On a labelling robot, a fan draws air through a flat face, and the label clings to it. Design that face.

- Label: up to 100 x 50 mm, about 1 g, carried with its adhesive outward and pressed onto cartons. Nothing may stand out from the face.
- Box behind it: rim x -48 to 95 and y ±48 from the fan's axis, corners R3.5, walls 2.5 thick.
- M3 inserts at (-43, ±27) and (60, ±43). Their bosses reach in to x -39 and y ±39. The screws are countersunk M3x8 with a small head, its 90° cone 5.5 across at the top; a standard M3 head is larger and would stand out.
- The fan gives only some tens of pascals.
- A hand may be pressed against the middle with 140 N.
- It wears against cardboard all day and comes off for cleaning.
- Volume: 600 a year.

With so little pressure, hole area decides whether the label stays. I use 60 holes of 4 mm, ten by six at 12 mm pitch. A 100 x 50 label covers 32 of them, 402 mm², so 1 g hanging under the face needs 24 Pa. Whether the fan keeps that with the other holes open is to be tested. The field is 112 x 64 mm and stays clear of the bosses.

The plate is 2.5 mm 5052. Take a 60 mm wide strip over the 91 mm between the walls, less its holes: 140 N gives 140 x 91 / 4 = 3185 N mm and about 76 MPa, well under the sheet's yield of some 190. The thickness also leaves 1.3 mm under the countersinks, whose screw heads sit 0.15 below the face.

Outline and holes are laser cut in one go, without a tool. Black anodising gives a hard skin against cardboard.

The part in CadQuery (millimetres):

```python
"""Suction plate."""

import cadquery as cq

RADIAL_SINK = 0.15
RADIAL_HEAD = 5.5
RADIAL_HOLE = 3.4
HEAD_SIDE = 96
BOX_NOSE = 95
BOX_CORNER = 3.5
SOLE = 2.5
SOLE_SCREWS = ((-43, -27), (-43, 27), (60, -43), (60, 43))
SUCTION_HOLE, SUCTION_PITCH, SUCTION_GRID, SUCTION_X = 4, 12, (10, 6), 21

result = (
    cq.Workplane("XY", origin=((BOX_NOSE - HEAD_SIDE / 2) / 2, 0, 0))
    .box(BOX_NOSE + HEAD_SIDE / 2, HEAD_SIDE, SOLE, centered=(True, True, False))
    .edges("|Z")
    .fillet(BOX_CORNER)
    .faces(">Z")
    .workplane(origin=(SUCTION_X, 0, 0))
    .rarray(SUCTION_PITCH, SUCTION_PITCH, *SUCTION_GRID)
    .hole(SUCTION_HOLE)
    .faces("<Z")
    .workplane(origin=(0, 0, 0))
    .pushPoints(SOLE_SCREWS)
    .cskHole(RADIAL_HOLE, RADIAL_HEAD + 2 * RADIAL_SINK, 90)
)
```
